On top of a motor's housing, a hollow base must raise the power receptacle and give its four leads room to loop, so that the receptacle can be lifted 25 mm for soldering. Heights count from the housing's flat top, and positions from the receptacle's axis. The receptacle has a 51 mm square flange, a 30 mm spout with solder cups reaching 12 mm down, and a ring gasket 40 mm across and 1.5 mm thick. Its four M4 x 50 screws, on a 40 mm square, bear 7 mm above the flange's foot and also hold the base to M4 threads in the housing. Three of the leads come up through a 14 mm hole 14.5 mm to the rear. The fourth, the earth lead, starts at a lug on the housing, whose M4 screw stands 6.5 mm to the front and 15 mm to one side, with its head 6.8 mm high. A 2 mm soft gasket lies below. The base may be 55 mm high and must keep out splashes; 6,000 are made a year.

The screws fix the height: 50 mm less the 7 mm in the flange and about 6 mm of thread leaves 37 mm. The body is 35.5 mm high and stands on 1.6 mm pads, 37.1 mm in all, so 5.9 mm of each screw engages.

I die-cast it in A380 as a 55 mm square box with 3.5 mm walls. The room inside is 48 mm across at the foot, which covers the lead hole and the earth lug and takes the loops. Its corners are filled by bosses for the screw holes, which are 4.5 mm at the foot and above that are cored, widening from 5 mm to 6.9 mm at the top. The walls taper to 53.6 mm at the top, which lets the die open. The front foot flares by 5 mm.

The four pads pass through the lower gasket to bare metal. They stop its squeeze at 20% and earth the base. A 42 mm recess, 1.2 mm deep, does the same for the ring gasket round the 33 mm opening.

The model, in CadQuery:

```python
"""Pedestal."""

import cadquery as cq

CLEARANCE = {3: 3.4, 4: 4.5, 5: 5.5, 6: 6.6}
STOCK = 0.6
PEDESTAL_W = 55
PEDESTAL_TOP_W = 53.6
PEDESTAL_H = 35.5
PEDESTAL_R = 3
FLARE_OUT, FLARE_H, PEDESTAL_BLEND = 5, 8, 1.8
PEDESTAL_WALL = 3.5
PEDESTAL_BOSS_R = 7
PEDESTAL_PAD_D = 7.5
RED_GASKET_GAP = 1.6
GASKET_GAP = 1.2
SPOUT_HOLE = 33
RING_RECESS_D = 42
SHELL_SCREWS = 40


def well(width, inset=0.0):
    """A square opening that leaves a boss at each of a receptacle's screws."""
    side, boss = width / 2 - inset, SHELL_SCREWS / 2 - PEDESTAL_BOSS_R - inset
    corners = [
        (side, boss), (boss, boss), (boss, side),
        (-boss, side), (-boss, boss), (-side, boss),
        (-side, -boss), (-boss, -boss), (-boss, -side),
        (boss, -side), (boss, -boss), (side, -boss),
        (side, boss),
    ]
    inner = cq.selectors.BoxSelector((1 - side, 1 - side, -1), (side - 1, side - 1, 1))
    return (
        cq.Sketch()
        .polygon(corners)
        .vertices(inner)
        .fillet(4 + inset)
        .reset()
        .vertices(cq.selectors.InverseSelector(inner))
        .fillet(2.2 - inset)
        .reset()
    )


PEDESTAL_FOOT = -RED_GASKET_GAP - STOCK  # as cast
PEDESTAL_CORED_Z = 8  # where the core pins of the screw holes meet


def pedestal_room():
    width = PEDESTAL_W - 2 * PEDESTAL_WALL
    return (
        cq.Workplane("XY")
        .placeSketch(
            well(width).moved(cq.Location((0, 0, PEDESTAL_FOOT))),
            well(width, 0.95).moved(cq.Location((0, 0, PEDESTAL_H - PEDESTAL_WALL))),
        )
        .loft(ruled=True)
        .faces(">Z")
        .edges()
        .fillet(0.9)
    )


def pedestal_casting():
    """The face on the lower gasket lies in z = 0, 1.6 above the housing's flat top; the flared foot points to -x, the front."""
    waist, top = PEDESTAL_W - (PEDESTAL_W - PEDESTAL_TOP_W) * FLARE_H / PEDESTAL_H, PEDESTAL_H + STOCK
    sections = [
        cq.Sketch()
        .rect(width + flare, width)
        .vertices()
        .fillet(PEDESTAL_R)
        .reset()
        .moved(cq.Location((-flare / 2, 0, z)))
        for z, width, flare in ((0, PEDESTAL_W, FLARE_OUT), (FLARE_H, waist, 0), (top, PEDESTAL_TOP_W, 0))
    ]
    spout = cq.Solid.makeCone(
        SPOUT_HOLE / 2, SPOUT_HOLE / 2 + 0.35, PEDESTAL_WALL + STOCK, cq.Vector(0, 0, PEDESTAL_H - PEDESTAL_WALL)
    )
    pin = cq.Solid.makeCone(2.5, 3.45, top - PEDESTAL_CORED_Z)
    pins = (
        cq.Workplane("XY", origin=(0, 0, PEDESTAL_CORED_Z))
        .rarray(SHELL_SCREWS, SHELL_SCREWS, 2, 2)
        .eachpoint(lambda loc: pin.moved(loc))
    )
    return (
        cq.Workplane("XY")
        .placeSketch(*sections)
        .loft(ruled=True)
        .faces(">Z")
        .edges()
        .fillet(PEDESTAL_BLEND)
        .cut(pedestal_room())
        .cut(cq.Workplane(obj=spout))
        .cut(pins)
    )


screws = cq.Workplane("XY").rarray(SHELL_SCREWS, SHELL_SCREWS, 2, 2)
# pads that stand on the housing through the gasket
pads = screws.circle(PEDESTAL_PAD_D / 2).extrude(-RED_GASKET_GAP)
holes = (
    cq.Workplane("XY")
    .rarray(SHELL_SCREWS, SHELL_SCREWS, 2, 2)
    .circle(CLEARANCE[4] / 2)
    .extrude(PEDESTAL_H, both=True)
)
stock = cq.Workplane("XY", origin=(0, 0, PEDESTAL_H)).rect(2 * PEDESTAL_W, 2 * PEDESTAL_W).extrude(5 * STOCK)
recess = cq.Workplane("XY", origin=(0, 0, PEDESTAL_H)).circle(RING_RECESS_D / 2).extrude(-GASKET_GAP)

result = pedestal_casting().cut(stock).union(pads).cut(holes).cut(recess)
```
